Needed: the arm that carries a spring box beside the wearer's shoulder. Datum: the upright hinge axis; x outward, y forward, z up, in mm.

- Hinge: 8 mm pin in flanged bushes, 10 outside, flanges 1 thick. The neighbouring link leaves two gaps of 11.3, centred at z = ±9.15, with flat floors 8.2 from the axis to stop against.
- At rest that link points 18° forward of x. The arm swings from there 32° inward and 88° outward.
- The box's hub meets the arm's inner face, x = 46.5, at y = 105, z = 0. It has a 12 mm pilot, 4 long. A 3 mm dowel, forward of the axis, and seven M3 screws from outside share radius 10.75 at 45° steps.
- The box turns past the arm, which lies in a recess of z = ±21.5.
- A cap hides the screws; its tongue needs a recess 21 × 34, centred 28 behind the hub.
- Worst load: 100 N upward at x = −64, y = 274.
- One piece for both sides; 600 a year.

The pull passes 236 mm beside the slanted neck between hinge and bend, so it twists it with 23.6 N m. That calls for a strong light metal: 7075-T6, milled from plate and anodised.

The arm is 6 mm thick and 42 mm high. The weakest section is at the neck's pocket, where a thin web and two 6 × 6 mm rims remain. Each rim takes about 41% of the twist, so the stress is 9,700 / (0.208 × 6³) = 216 MPa, within 7075's shear yield of about 290.

The neck leaves the hinge at 46°, the middle of the swing: 18 + (88 − 32) / 2. Two equal flanks, 8.2 mm from the axis, then stop it 60° to either side. The two knuckles are 9.2 mm thick, which with two flanges leaves 0.1 mm of play in each gap.

A pocket in the slanted part saves weight; a shallow flute marks its outer face. Everything is symmetrical about z = 0, so the piece turned over fits the other side.

The model, in FreeCAD:

```python
"""Outer link."""

import math
import FreeCAD as App
import Part
from FreeCAD import Vector

KNUCKLE_R = 7.6
KNUCKLE_FLOOR = 8.2
LINK_H = 42
BUSH_D = 10
KNUCKLE_MID, KNUCKLE_T, BUSH_FLANGE, HINGE_PLAY, STOP_FLANK = 7, 9.2, 1, 0.05, 5.5
KNUCKLE_GAP = KNUCKLE_T + 2 * (BUSH_FLANGE + HINGE_PLAY)
KNUCKLE_Z = (KNUCKLE_MID + KNUCKLE_GAP) / 2
ARM_ANGLE, ARM_T, ARM_BEND_R, ARM_NECK, SWING_HALF = 46, 6, 30, (30, 60), 60  # the neck: where it ends, its radius
ARM_X, SHOULDER_Y = 46.5, 105  # the arm's inner face; the flexion axis
ARM_WEB, ARM_POCKET, CAP_POCKET = 2.2, (43, 30, 30), (-28, 21, 34)  # middle, length, height
FLUTE, FLUTE_DEEP = (42, 32, 12), 0.6  # on the slanted outer face
HUB_PILOT_D = 12
RING_R = 10.75
RING_HOLES = 8
RING_SINK = 0.5
DOWEL_D = 3
CLEAR = {3: 3.4, 4: 4.5, 5: 5.5}
SUNK_HEAD = {3: 6.72, 4: 8.96, 5: 11.2}
FAR = 400


def sin(angle):
    return math.sin(math.radians(angle))


def cos(angle):
    return math.cos(math.radians(angle))


def tan(angle):
    return math.tan(math.radians(angle))


def polar(radius, angle, centre=(0, 0)):
    return (centre[0] + radius * cos(angle), centre[1] + radius * sin(angle))


def bearing_of(start, end):
    return math.degrees(math.atan2(end[1] - start[1], end[0] - start[0]))


def belt(circles):
    """The face inside a belt that runs anticlockwise round circles (x, y, r); r < 0 is a hollow, r = 0 a corner."""
    pairs = list(zip(circles, circles[1:] + circles[:1]))
    ways = [bearing_of(a, b) - math.degrees(math.asin((b[2] - a[2]) / math.dist(a[:2], b[:2]))) for a, b in pairs]
    edges = []
    for k, (a, b) in enumerate(pairs):
        way, onward = ways[k], ways[(k + 1) % len(ways)]
        start, end = polar(a[2], way - 90, a), polar(b[2], way - 90, b)
        edges.append(Part.LineSegment(Vector(*start, 0), Vector(*end, 0)).toShape())
        if b[2]:
            sweep = (onward - way) % 360 - (360 if b[2] < 0 else 0)
            points = [Vector(*polar(b[2], way - 90 + sweep * t, b), 0) for t in (0, 0.5, 1)]
            edges.append(Part.Arc(*points).toShape())
    return Part.Face(Part.Wire(edges))


def contour(corners):
    """The face inside a polygon whose corners (x, y) may carry a radius (x, y, r)."""
    circles = []
    for before, here, after in zip(corners[-1:] + corners[:-1], corners, corners[1:] + corners[:1]):
        way = bearing_of(before, here)
        turn = (bearing_of(here, after) - way + 180) % 360 - 180
        radius = math.copysign(here[2], turn) if len(here) > 2 else 0
        circles.append((*polar(radius / cos(turn / 2), way + turn / 2 + 90, here), radius))
    return belt(circles)


def prism(face, low, high, plane=App.Placement()):
    """Extrudes a face from one height to another."""
    solid = face.translated(Vector(0, 0, min(low, high))).extrude(Vector(0, 0, abs(high - low)))
    return solid.transformed(plane.toMatrix())


def rounds(diameter, low, high, places=((0, 0),), draft=0):
    """Cylinders along Z; with draft they widen from low to high."""
    if draft:
        wide = diameter / 2 + tan(draft) * (high - low)
        return [Part.makeCone(diameter / 2, wide, high - low, Vector(x, y, low)) for x, y in places]
    return [Part.makeCylinder(diameter / 2, high - low, Vector(x, y, low)) for x, y in places]


def countersinks(size, face, places, below=0):
    """Holes for ISO 10642 screws whose heads lie in the face at that height, which looks up, or so far below it."""
    sink = (SUNK_HEAD[size] - CLEAR[size]) / 2 + below
    return rounds(CLEAR[size], -FAR, FAR, places) + rounds(CLEAR[size], face - sink, face, places, draft=45)


def oblong(x0, x1, y0, y1, radius=0):
    return contour([(x0, y0, radius), (x1, y0, radius), (x1, y1, radius), (x0, y1, radius)])


# the outer face at the flexion axis
ARM_FACE = App.Placement(
    Vector(ARM_X + ARM_T, SHOULDER_Y, 0),
    App.Rotation(Vector(0, 1, 0), Vector(0, 0, 1), Vector(1, 0, 0), "ZXY"),
)
# the slanted inner face
ARM_SLANT = App.Placement(
    Vector(*polar(ARM_T / 2, ARM_ANGLE + 90), 0),
    App.Rotation(Vector(*polar(1, ARM_ANGLE), 0), Vector(0, 0, -1), Vector(*polar(1, ARM_ANGLE + 90), 0), "ZXY"),
)
FLUTE_ENDS = [(FLUTE[0] + way * (FLUTE[1] - FLUTE[2]) / 2, 0) for way in (-1, 1)]
RING = [polar(RING_R, 360 * k / RING_HOLES) for k in range(RING_HOLES)]  # a dowel and seven screws


def arm_plan():
    """The outer link from above: the knuckle with its stop flanks, the neck, the bend and the arm."""
    def knuckle_side(way):
        corner = polar(KNUCKLE_FLOOR, ARM_ANGLE + way * (180 - SWING_HALF))
        neck = polar(ARM_T / 2 + ARM_NECK[1], ARM_ANGLE + way * 90, polar(ARM_NECK[0], ARM_ANGLE))
        return [(*corner, 0), (*polar(STOP_FLANK, ARM_ANGLE + way * (90 - SWING_HALF), corner), 0), (*neck, -ARM_NECK[1])]

    middle, end = ARM_X + ARM_T / 2, SHOULDER_Y + LINK_H
    bend = (middle - ARM_BEND_R, middle * tan(ARM_ANGLE) + ARM_BEND_R * tan(45 - ARM_ANGLE / 2))
    return belt([(0, 0, KNUCKLE_R), *knuckle_side(-1), (*bend, ARM_BEND_R + ARM_T / 2), (ARM_X + ARM_T, end, 0), (ARM_X, end, 0), (*bend, ARM_T / 2 - ARM_BEND_R), *knuckle_side(1)[::-1]])


def pocket_face(pocket):
    middle, length, height = pocket
    return oblong(middle - length / 2, middle + length / 2, -height / 2, height / 2, 4.5)


link = prism(arm_plan(), -LINK_H / 2, LINK_H / 2)
link = link.common(prism(belt([(0, 0, LINK_H / 2), (-FAR, LINK_H / 2, 0), (-FAR, -LINK_H / 2, 0)]), -FAR, FAR, ARM_FACE))

inner, outer = KNUCKLE_Z - KNUCKLE_T / 2, KNUCKLE_Z + KNUCKLE_T / 2
for low, high in ((-LINK_H, -outer), (-inner, inner), (outer, LINK_H)):
    slot = Part.makeBox(LINK_H + KNUCKLE_FLOOR, 2 * LINK_H, high - low, Vector(-LINK_H, -LINK_H, low))
    link = link.cut(slot.rotated(Vector(0, 0, 0), Vector(0, 0, 1), ARM_ANGLE))
link = link.cut(Part.makeCylinder(BUSH_D / 2, 2 * LINK_H, Vector(0, 0, -LINK_H)))

link = link.cut(prism(pocket_face(ARM_POCKET), 1, ARM_WEB - ARM_T, ARM_SLANT))
link = link.cut(prism(pocket_face(CAP_POCKET), 1, ARM_WEB - ARM_T, ARM_FACE))
link = link.cut(prism(belt([(*end, FLUTE[2] / 2) for end in FLUTE_ENDS]), FLUTE_DEEP - ARM_T, -ARM_T - 2, ARM_SLANT))

hub_holes = rounds(HUB_PILOT_D, -ARM_T, 0)
hub_holes += rounds(DOWEL_D, -ARM_T, 0, RING[:1])
hub_holes += countersinks(3, 0, RING[1:], RING_SINK)
for hole in hub_holes:
    link = link.cut(hole.transformed(ARM_FACE.toMatrix()))

result = link.removeSplitter()
Part.show(result)
```
